Two of these hold up the front corners of a net ball hopper, which makes 800 a year. The foot stands on a level steel ring, 2.5 mm thick, over a 4 mm drain hole. From there the tip lies 106 mm outward, 62 mm forward and 246 mm up. A sewn sleeve of 12.2 mm bore slides over the rod from the tip and carries the net, and a push-in plug covers the upper end. Players lean on the rim: a sideways push of up to 35 N may act at the tip before the hopper comes off its mounting. The hopper lives outdoors and collects rain.

The tip's position gives the length, √(106² + 62² + 246²) = 275 mm, and a lean of 26.5° from upright. The sleeve allows 12 mm outside diameter.

A tube of 12 by 1 mm is stiff for its weight. The push bends it most at the foot: 35 × 275 = 9,600 N mm over a section modulus of 88 mm³ gives 110 MPa, under half the yield of S235. Mild steel also welds readily to the ring. Left bare it would rust in the rain, and a 1 mm wall has little to lose. So once welded, rod and ring are dipped in primer, which coats the bore too and runs out at the drain hole, and then painted black.

The rod is sawn from stock tube with one square end and one mitre. The 26.5° mitre lets the foot sit flat on the ring all round, so the weld has no gap to fill. The same straight rod serves left and right, turned about its axis. Its open bore takes the plug at the top and lets any water run down to the drain hole.

CAD program (build123d, mm):

```python
"""Front rod. Mitred to stand on the hoop, which is the brief's steel ring.

Drawn upright: z runs up the tube's axis from the middle of the sloping foot. In place the rod leans 26.5 degrees, which brings the foot level."""

import math
from build123d import *

SHELL_TOP = 546
RIM_GAP = 4
BOWL_WALL = 2.1
BOWL_TOP = SHELL_TOP + RIM_GAP + BOWL_WALL
HOOP_Z = BOWL_TOP + 0.5
HOOP_T = 2.5
HOOP_TOP = HOOP_Z + HOOP_T
NET_FRONT = (Vector(85.5, -83, HOOP_TOP + 0.5), Vector(192, -146, 804))  # along the front rod
NET_REAR = (Vector(85.5, 139, HOOP_TOP + 0.5), Vector(192, 270, 804))  # along the rear rod
NET_NOSE, NET_BELLY, NET_WIDEST, NET_WIDEST_Y = Vector(45, -156, HOOP_TOP + 0.1), (168, 560), (285, 762), (-24, 165)  # belly and widest: x, z
NET_T = 0.5
ROD_D = 12
ROD_WALL = 1
SLEEVE_D = 13.2


def sin(degrees):
    return math.sin(math.radians(degrees))


def cos(degrees):
    return math.cos(math.radians(degrees))


def across(p):
    return Vector(-p.X, p.Y, p.Z)


def net_corners():
    """Each panel's corners, anticlockwise from outside, and which of its edges are hemmed."""
    (f0, f1), (r0, r1), nose = NET_FRONT, NET_REAR, NET_NOSE
    ta, tb = [Vector(NET_WIDEST[0], y, NET_WIDEST[1]) for y in NET_WIDEST_Y]
    belly = Axis((NET_BELLY[0], 0, NET_BELLY[1]), (0, 1, 0))
    sa, sb = [Plane(foot, z_dir=(tip - foot).cross(top - foot)).intersect(belly) for foot, tip, top in ((f0, f1, ta), (r0, r1, tb))]
    return {"front": ([across(nose), nose, f1, across(f1)], (0, 2)), "cheek": ([nose, f0, f1], (0,)), "shoulder": ([f0, sa, ta, f1], ()),
            "side": ([sa, sb, tb, ta], ()),
            "haunch": ([sb, r0, r1, tb], ()), "sole": ([r0, sb, sa, f0], (3,)), "flap": ([ta, tb, r1, f1], (2,)),
            "back": ([r0, (r0 + across(r0)) / 2, (r1 + across(r1)) / 2, r1], (0, 2))}


NET = net_corners()
NET_PLANES = {name: Plane(c[0], x_dir=c[1] - c[0], z_dir=(c[1] - c[0]).cross(c[-1] - c[0])) for name, (c, _) in NET.items()}


def rod_line(edge, panels):
    """A rod stands in its sleeve just outside the seam of two panels: where it meets the hoop, its way, and its length from there."""
    way, out = (edge[1] - edge[0]).normalized(), (NET_PLANES[panels[0]].z_dir + NET_PLANES[panels[1]].z_dir).normalized()
    slant = out.dot(NET_PLANES[panels[0]].z_dir)
    start = edge[0] + out * (NET_T * slant + math.sqrt((SLEEVE_D / 2) ** 2 - NET_T ** 2 * (1 - slant ** 2)))
    back = (start.Z - HOOP_TOP) / way.Z
    return start - way * back, way, round((edge[1] - edge[0]).length + back)


RODS = {"front": rod_line(NET_FRONT, ("cheek", "shoulder")), "rear": rod_line(NET_REAR, ("haunch", "back"))}


def rod_lean(which):
    return RODS[which][1].get_angle(Vector(0, 0, 1))


which = "front"

with BuildPart() as rod:
    with BuildSketch(Plane.XY.offset(-ROD_D)):
        Circle(ROD_D / 2)
        Circle(ROD_D / 2 - ROD_WALL, mode=Mode.SUBTRACT)
    extrude(amount=RODS[which][2] + ROD_D)
    split(bisect_by=Plane((0, 0, 0), z_dir=(0, sin(rod_lean(which)), cos(rod_lean(which)))))

result = rod.part
```
